One vacuum hose reaches the boom of a panel lifter, and four suction cups need it. Design the block that shares it out.

- It sits on the flat top of a 60 mm square steel tube; the flat is 48 mm wide.
- Supply: G1/4 fitting, arriving along the tube. One cup hose leaves the opposite way, also G1/4.
- Three more cup hoses leave by G1/8 swivel elbows, 12 mm across flats, whose bodies must not touch.
- A 3 mm sensing tube, M5 elbow, reads the pressure at the cups.
- Studs: G1/4 7 mm, G1/8 6 mm, M5 4 mm long.
- Vacuum down to -85 kPa, clean indoor air, light weight because the boom tilts.
- 60 a year.

A drilled block has no joints to leak except its threads, and at 60 a year it needs no tooling. I saw 6061-T6 flat bar to 88 x 40 x 25 mm and do the rest on the mill.

One 11.8 mm gallery runs the full length and is tapped G1/4 at both ends, so supply and fourth cup lie in line with the boom. It sits 10 mm above the base, which leaves 3.4 mm under the threads. Three G1/8 ports drop into it from above, 25 mm apart, so the elbows' bodies clear each other.

The M5 port enters from the side and opens into the gallery under the middle port, where it reads the shared pressure. Threads run 12, 9 and 7 mm deep, past each stud.

Two 4.5 mm holes on a diagonal take M4 screws down into the tube and pass the gallery with nearly 6 mm of metal. Two shallow flutes run along each side.

The model, in build123d:

```python
"""Manifold."""

from collections import namedtuple
from build123d import *

CLEAR = {4: 4.5, 5: 5.5, 6: 6.6, 8: 9, 10: 11, 12: 13.5, 16: 17.5}  # ISO 273 medium
CORE = {4: 3.3, 5: 4.2, 6: 5, 8: 6.8, 10: 8.5, 12: 10.2, 16: 14}
Thread = namedtuple("Thread", "d pitch")
M5 = Thread(5, 0.8)
G18 = Thread(9.73, 0.907)
G14 = Thread(13.16, 1.337)
MANIFOLD = (88, 40, 25)
MANIFOLD_PORTS = (-25, 0, 25)
MANIFOLD_SCREW = (20, 14)
FLUTE_W, FLUTE_DEPTH, FLUTE_ZS = 1.5, 0.5, (7, 18)
GALLERY, GALLERY_Z, PORT_CORE = 11.8, 10, 8.8  # tap drills of G1/4 and G1/8
END_TAP, PORT_TAP, SENSE_TAP = 12, 9, 7  # each goes three pitches or more past its fitting's stud
UP = (Align.CENTER, Align.CENTER, Align.MIN)
SIDES = (-1, 1)


def toward(point, way, across=None):
    """The place at point whose z axis runs along way."""
    return Location(Plane(origin=point, x_dir=across, z_dir=way))


def holes(points, d):
    with Locations(*points):
        Hole(d / 2)


def sink(point, way, d, depth):
    """A flat-bottomed hole from point along way."""
    with Locations(toward(point, way)):
        Cylinder(d / 2, depth, align=UP, mode=Mode.SUBTRACT)


X = (1, 0, 0)
Y = (0, 1, 0)
NX = (-1, 0, 0)
NY = (0, -1, 0)
NZ = (0, 0, -1)
MANIFOLD_SCREWS = [(s * MANIFOLD_SCREW[0], s * MANIFOLD_SCREW[1]) for s in SIDES]
MANIFOLD_ENDS = [toward((s * MANIFOLD[0] / 2, 0, GALLERY_Z), (s, 0, 0), Y) for s in SIDES]
SENSE_PORT = toward((0, MANIFOLD[1] / 2, MANIFOLD[2] / 2), Y, NX)  # it opens into the gallery, under the middle port

length, width, high = MANIFOLD
with BuildPart() as block:
    Box(length, width, high, align=UP)
    with Locations(*[(0, s * width / 2, z) for s in SIDES for z in FLUTE_ZS]):
        Box(length, 2 * FLUTE_DEPTH, FLUTE_W, mode=Mode.SUBTRACT)
    sink(MANIFOLD_ENDS[0].position, X, GALLERY, length)
    for end in MANIFOLD_ENDS:
        sink(end.position, -end.z_axis.direction, G14.d, END_TAP)  # G1/4, ISO 228
    for x in MANIFOLD_PORTS:
        sink((x, 0, high), NZ, PORT_CORE, high - GALLERY_Z)
        sink((x, 0, high), NZ, G18.d, PORT_TAP)  # G1/8, ISO 228
    sink(SENSE_PORT.position, NY, CORE[5], width / 2)
    sink(SENSE_PORT.position, NY, M5.d, SENSE_TAP)
    holes(MANIFOLD_SCREWS, CLEAR[4])

result = block.part
```
